- Job: a slope across the end of a litter bed. A scoop's lip pushes a sample of 20 to 50 mm, up to 0.1 kg, against it and lifts it while the scoop backs away.
- Datum: tray floor, z = 0; front face of an upright plate behind the ramp, x = 0, with x toward the scoop.
- Path of the lip's front edge (x, z): (26, 3), (25, 7), (20, 16), (14, 27), (7, 39), (6, 53), (6, 78).
- The plate is 172 mm wide and 70 mm high.
- Tray sides: at y = ±87, 29 mm high.
- Push through the sample: 30 N, in a jam up to 90 N.
- Liquid must not collect inside or behind it.
- Quantity: one a year.

The face has to follow the lip and still be easy to climb at its foot. A straight slope of the same depth and height would start at 65 degrees and come within about 1 mm of the lip. The face is an arc that starts at 50 degrees, 23.8 mm from the plate, and reaches about 81 degrees at 51 mm height. The gap to the lip stays at roughly 3 to 6 mm, too small for a 20 mm sample.

One curved piece suits filament printing. ABS stands the wet and can be bonded to the tray. It prints standing on its floor, with solid walls.

Below 27 mm it is hollow with 2 mm walls. The hollow runs out at both ends, where the tray's sides, 29 mm high, close it once it is glued in. Its flat roof is only about 3 mm wide and needs no support. The toe is blunt, 0.4 mm, so that it prints. Above 32 mm the ends are cut back toward the plate.

CAD program (build123d, mm):

```python
"""Ramp. Here y is the height, with the tray floor at y = 79; x runs toward the plate, whose front face is at x = 86.8; z runs across the tray."""

import math
from build123d import *

THIN = 3
PLAY = 0.1  # at each end of the ramp
RIM = 108  # top of the tray's sides
TRAY_Y = 90
TRAY_Z = 75
TRAY_IN = TRAY_Y - THIN
LINER = 1
FLOOR = TRAY_Z + THIN + LINER
DIVIDER_X = 88
CROSS_T = 1.2
RAMP_TOE, RAMP_TOP, RAMP_LAND, RAMP_RISE = 63, 130, 0.6, 50  # the ramp starts at 50 degrees and steepens as the lip flattens, so that a sample rides up without wedging
RAMP_EASE = (111, 8, 16)  # above this height its ends run out toward the plate: so deep, so wide
WEDGE_WALL, WEDGE_EDGE = 2, 0.4  # the ramp is hollow, and its toe blunt


def span(x0, x1, y0, y1):
    """A rectangle between two x and two y."""
    return Pos((x0 + x1) / 2, (y0 + y1) / 2) * Face.make_rect(abs(x1 - x0), abs(y1 - y0))


def wedge(back, top, land, toe, rise=0):
    """A hollow slope from wall to wall of the tray, drawn in x and height; with a rise at its toe it is curved."""
    edge, crest = (toe, FLOOR + WEDGE_EDGE), (back + math.copysign(land, toe - back), top)
    with BuildPart() as slope:
        with BuildSketch():
            with BuildLine():
                Polyline(edge, (toe, FLOOR), (back, FLOOR), (back, top), crest)
                if rise:
                    TangentArc(edge, crest, tangent=Vector(1, 0).rotate(Axis.Z, rise))
                else:
                    Line(edge, crest)
            make_face()
            hollow = offset(amount=-WEDGE_WALL, mode=Mode.PRIVATE)
            add(hollow & span(toe, back, FLOOR, RIM - WEDGE_WALL), mode=Mode.SUBTRACT)  # it stays under the rim, so that the tray's sides close it
        extrude(amount=TRAY_IN - PLAY, both=True)
    return slope.part


back, (shoulder, deep, wide) = DIVIDER_X - CROSS_T, RAMP_EASE
with BuildPart() as ramp:
    add(wedge(back, RAMP_TOP, RAMP_LAND, RAMP_TOE, RAMP_RISE))
    with BuildSketch(Plane.ZX.offset(shoulder)):
        Polygon((TRAY_IN, back - RAMP_LAND), (TRAY_IN - wide, back - deep), (TRAY_IN, back - deep), align=None)
        mirror(about=Plane.YZ)
    extrude(amount=RAMP_TOP - shoulder, dir=(0, 1, 0), mode=Mode.SUBTRACT)

result = ramp.part
```
